In a server drive, 6 W from memory chips and 1.2 W from a supply module must reach air flowing lengthwise. Take x from the centreline, y from the plug's tips, z from the mounting face. Memory tops lie at z 6.3 over x ±29.25, y 40.5 to 71.5. The module, 6.25 mm square at (13.5, 29), reaches z 8.97. The board's top, z 5.1, has a warm 21 mm square at (-3.6, 28.5) with tiny capacitors.

M2 screws at (-29.4, 3), (30.8, 3) and (±26.5, 94.7) clamp the part between z 12.1 (lid) and z 5.9 in front, 5.1 behind. Lid lips fill y below 2.3 in front. Pins at (23.5, 14) and (26.5, 83.8) taper from 2.4 mm at z 3.9 to 2.16 mm at z 7.3, where they end. The lid's roof is at z 14.05, its lower vents are 3.52 mm apart about the centreline, and capacitors occupy x -5 to 23 behind y 73.5. Side walls stand at x ±32.4 behind y 8, up to z 9.3. Yearly need: 300,000.

Posts, platforms and fins at many heights suit a die casting; an extrusion would need most of them milled. Aluminium A380 is cast to size, with 3 degrees of draft on the fins and the parting plane under the plate.

The plate is 1.2 mm thick, from z 7.6, and stops at y 72.5 ahead of the capacitors. Two arms run past them to the rear posts. Platforms reach down to leave 0.6 mm of filler over the memory and 1.2 mm over the board. The module is taller than the plate's underside, so a hood rises over it with 0.7 mm above.

Eighteen fins at 3.52 mm pitch put a channel behind each lower vent. They taper from 1.5 to 1 mm and end 0.35 mm below the roof.

Only the four posts touch hard stops; filler takes up the other gaps. The front posts are open toward the lips, where a closed 2.5 mm hole would break through.

CAD program (FreeCAD, mm):

```python
"""Heat sink."""

import math

import FreeCAD as App
import Part
from FreeCAD import Vector

FRONT_SCREWS = [(-29.4, 3), (30.8, 3)]
REAR_SCREWS = [(-26.5, 94.7), (26.5, 94.7)]
PINS = [(23.5, 14), (26.5, 83.8)]
PIN_HOLE = 2.5
PIN_SLOT = 3
FRONT = 0.4
INNER_DRAFT = 4
SEAT = 3.9
BOARD_T = 1.2
BOARD_TOP = SEAT + BOARD_T
CHIP_H = 1.2
CONTROLLER, CONTROLLER_AT = (21, 21), (-3.6, 28.5)
FLASH, FLASH_PITCH, FLASH_Y = (12, 18), 15.5, 62.5
DRAM = (7.5, 11)
DRAM_Y = 46
MODULE_H = 3.87
MODULE_AT = (13.5, 29)
PLUG_Z = 3.5
PLUG_H = 4.8
PLUG_TOP = PLUG_Z + PLUG_H / 2
T = 0.6
COVER_FRONT = FRONT
CORNER = 12.7
LIP = 1.9
VENT_PITCH = 3.52
SINK_X, SINK_Y, SINK_LOW, SINK_T, SINK_R, SINK_DRAFT = 31.9, (5.5, 72.5), 7.6, 1.2, 1, 3
FINS, FIN_ROOT, FIN_R, FIN_Y, FIN_TOP = 18, 1.5, 0.6, (8.5, 71.5), 13.7
PILLAR_W, PILLAR_HOLE, PILLAR_TOP = 5, 2.5, CORNER - T
FRONT_PILLAR, REAR_PILLAR = (COVER_FRONT + LIP + 0.15, 7), 90.3  # the front posts' ends, and where the rear ones begin
SOCKET_D, SOCKET_LOW = 2.6, BOARD_TOP + 0.3  # for the base's pins
HOOD, HOOD_AT = (3 * VENT_PITCH, 10.5), (4 * VENT_PITCH, MODULE_AT[1])  # the plate rises over the core supply module, from fin to fin
HOOD_LOW = BOARD_TOP + MODULE_H + 0.7
PAD_R = 1
FLASH_PAD = (3 * FLASH_PITCH + FLASH[0], FLASH[1])
MEMORY_FROM, MEMORY_TO = DRAM_Y - DRAM[1] / 2, FLASH_Y + FLASH[1] / 2
MEMORY_PAD, MEMORY_AT, MEMORY_GAP = (FLASH_PAD[0], MEMORY_TO - MEMORY_FROM), (0, (MEMORY_FROM + MEMORY_TO) / 2), 0.6
BOARD_PAD_GAP = 1.2  # behind the controller, over its small capacitors


def draw_in(low, high, draft):
    """How far a wall with this draft leans in between two heights."""
    return abs(high - low) * math.tan(math.radians(draft))


def rounded(at, width, height, r=0):
    """The corners (x, y, radius) of a rectangle, counterclockwise."""
    x, y = at
    return [(x + i * width / 2, y + j * height / 2, r) for i, j in ((-1, -1), (1, -1), (1, 1), (-1, 1))]


def outline(corners, z, inset):
    """A level wire round right-angled corners, moved in by the inset."""
    spans = []
    for before, corner, after in zip(corners[-1:] + corners[:-1], corners, corners[1:] + corners[:1]):
        r = corner[2]
        point = Vector(corner[0], corner[1], z)
        a = (point - Vector(before[0], before[1], z)).normalize()
        b = (Vector(after[0], after[1], z) - point).normalize()
        turn = 1 if a.cross(b).z > 0 else -1
        if r:
            center, radius = point + (b - a) * r, r - turn * inset
            middle = center + (a - b) * (radius / math.sqrt(2))
            spans.append((center - b * radius, middle, center + a * radius))
        else:
            spans.append((point + (b - a) * (turn * inset),))
    edges = []
    for span, following in zip(spans, spans[1:] + spans[:1]):
        if len(span) == 3:
            edges.append(Part.Arc(*span).toShape())
        edges.append(Part.LineSegment(span[-1], following[0]).toShape())
    return Part.Wire(edges)


def drafted(corners, low, high, draft=SINK_DRAFT):
    """A solid that narrows from the first height to the second."""
    inset = draw_in(low, high, draft)
    return Part.makeLoft([outline(corners, low, 0), outline(corners, high, inset)], True, True)


def cone(x, y, r, low, high, draft):
    return Part.makeCone(r, r - draw_in(low, high, draft), abs(high - low), Vector(x, y, low), Vector(0, 0, high - low))


def slot(x, start, end, r, low, high, draft):
    """A drafted slot along y, between the centres of its round ends."""
    wires = []
    for z, radius in ((low, r), (high, r - draw_in(low, high, draft))):
        right, left = x + radius, x - radius
        wires.append(Part.Wire([
            Part.LineSegment(Vector(right, start, z), Vector(right, end, z)).toShape(),
            Part.Arc(Vector(right, end, z), Vector(x, end + radius, z), Vector(left, end, z)).toShape(),
            Part.LineSegment(Vector(left, end, z), Vector(left, start, z)).toShape(),
            Part.Arc(Vector(left, start, z), Vector(x, start - radius, z), Vector(right, start, z)).toShape(),
        ]))
    return Part.makeLoft(wires, True, True)


def flats(body, z):
    """The level faces at the height z."""
    return [face for face in body.Faces if all(abs(v.Z - z) < 0.01 for v in face.Vertexes)]


# The plate, with an ear toward each rear post
ear_x, ear_end = REAR_SCREWS[1][0], REAR_PILLAR + 2
half = [
    (SINK_X, SINK_Y[0]),
    (SINK_X, SINK_Y[1]),
    (ear_x + PILLAR_W / 2, SINK_Y[1]),
    (ear_x + PILLAR_W / 2, ear_end),
    (ear_x - PILLAR_W / 2, ear_end),
    (ear_x - PILLAR_W / 2, SINK_Y[1]),
]
plate = [(x, y, SINK_R if y == SINK_Y[1] else 0) for x, y in half + [(-x, y) for x, y in reversed(half)]]
sink = drafted(plate, SINK_LOW, SINK_LOW + SINK_T)

fins = []
for i in range(FINS):  # the outer ones run on into the front posts, and their neighbours into the rear ones
    x, rank = (i - (FINS - 1) / 2) * VENT_PITCH, min(i, FINS - 1 - i)
    start, end = FRONT_PILLAR[1] - 0.7 if rank == 0 else FIN_Y[0], REAR_PILLAR + 1 if rank == 1 else FIN_Y[1]
    fins.append(drafted(rounded((x, (start + end) / 2), FIN_ROOT, end - start), SINK_LOW + SINK_T, FIN_TOP))

hood = drafted(rounded(HOOD_AT, *HOOD), SINK_LOW, HOOD_LOW + SINK_T)
hollow = drafted(
    rounded(HOOD_AT, HOOD[0] - FIN_ROOT, HOOD[1] - 2 * SINK_T, SINK_R), SINK_LOW, HOOD_LOW, INNER_DRAFT
)
sink = sink.multiFuse(fins + [hood]).removeSplitter().cut(hollow).removeSplitter()

deck = flats(sink, SINK_LOW + SINK_T)[0]
roots = [edge for root in deck.Wires if not root.isSame(deck.OuterWire) for edge in root.Edges]
ceiling = [edge for face in flats(sink, HOOD_LOW) for edge in face.Edges]
roof = [
    edge
    for face in flats(sink, HOOD_LOW + SINK_T)
    for edge in face.Edges
    if abs(edge.Vertexes[0].X - edge.Vertexes[-1].X) < 0.01
]
sink = sink.makeFillet(FIN_R, roots + ceiling + roof)

# The front posts are open toward the cover's lips
for z in (PILLAR_TOP, PLUG_TOP):
    posts = []
    for x, y in FRONT_SCREWS:
        plan = rounded((x, sum(FRONT_PILLAR) / 2), PILLAR_W, FRONT_PILLAR[1] - FRONT_PILLAR[0])
        opening = slot(x, 0, y, PILLAR_HOLE / 2, SINK_LOW, z, -SINK_DRAFT)
        posts.append(drafted(plan, SINK_LOW, z).cut(opening))
    sink = sink.multiFuse(posts).removeSplitter()

# The rear posts reach back to the plate above the parting, and are round below it
pillars, rear = [], []
for x, y in REAR_SCREWS:
    wires = []
    for z in (SINK_LOW, PILLAR_TOP):
        inset = draw_in(SINK_LOW, z, SINK_DRAFT)
        r, start = PILLAR_W / 2 - inset, REAR_PILLAR + inset
        points = [Vector(x - r, y, z), Vector(x - r, start, z), Vector(x + r, start, z), Vector(x + r, y, z)]
        arc = Part.Arc(points[-1], Vector(x, y + r, z), points[0]).toShape()
        wires.append(Part.Wire(Part.makePolygon(points).Edges + [arc]))
    hole = cone(x, y, PILLAR_HOLE / 2, SINK_LOW, PILLAR_TOP, -SINK_DRAFT)
    pillars.append(Part.makeLoft(wires, True, True).cut(hole))
    hole = cone(x, y, PILLAR_HOLE / 2, SINK_LOW, BOARD_TOP, -SINK_DRAFT)
    rear.append(cone(x, y, PILLAR_W / 2, SINK_LOW, BOARD_TOP, SINK_DRAFT).cut(hole))
for posts in (pillars, rear):
    sink = sink.multiFuse(posts).removeSplitter()

# Sockets and pads under the plate
for size, r, at, low in (
    ((PILLAR_W, PILLAR_W + PIN_SLOT - PIN_HOLE), 2, PINS, SOCKET_LOW),
    (MEMORY_PAD, PAD_R, [MEMORY_AT], BOARD_TOP + CHIP_H + MEMORY_GAP),
    (CONTROLLER, PAD_R, [CONTROLLER_AT], BOARD_TOP + BOARD_PAD_GAP),
):
    sink = sink.multiFuse([drafted(rounded(point, *size, r), SINK_LOW, low) for point in at]).removeSplitter()

# The hole and the slot that take the base's pins
x, y = PINS[0]
sink = sink.cut(cone(x, y, SOCKET_D / 2, SOCKET_LOW, SINK_LOW, INNER_DRAFT))
x, y = PINS[1]
reach = (PIN_SLOT - PIN_HOLE) / 2
sink = sink.cut(slot(x, y - reach, y + reach, SOCKET_D / 2, SOCKET_LOW, SINK_LOW, INNER_DRAFT))

result = sink.removeSplitter()
Part.show(result)
```
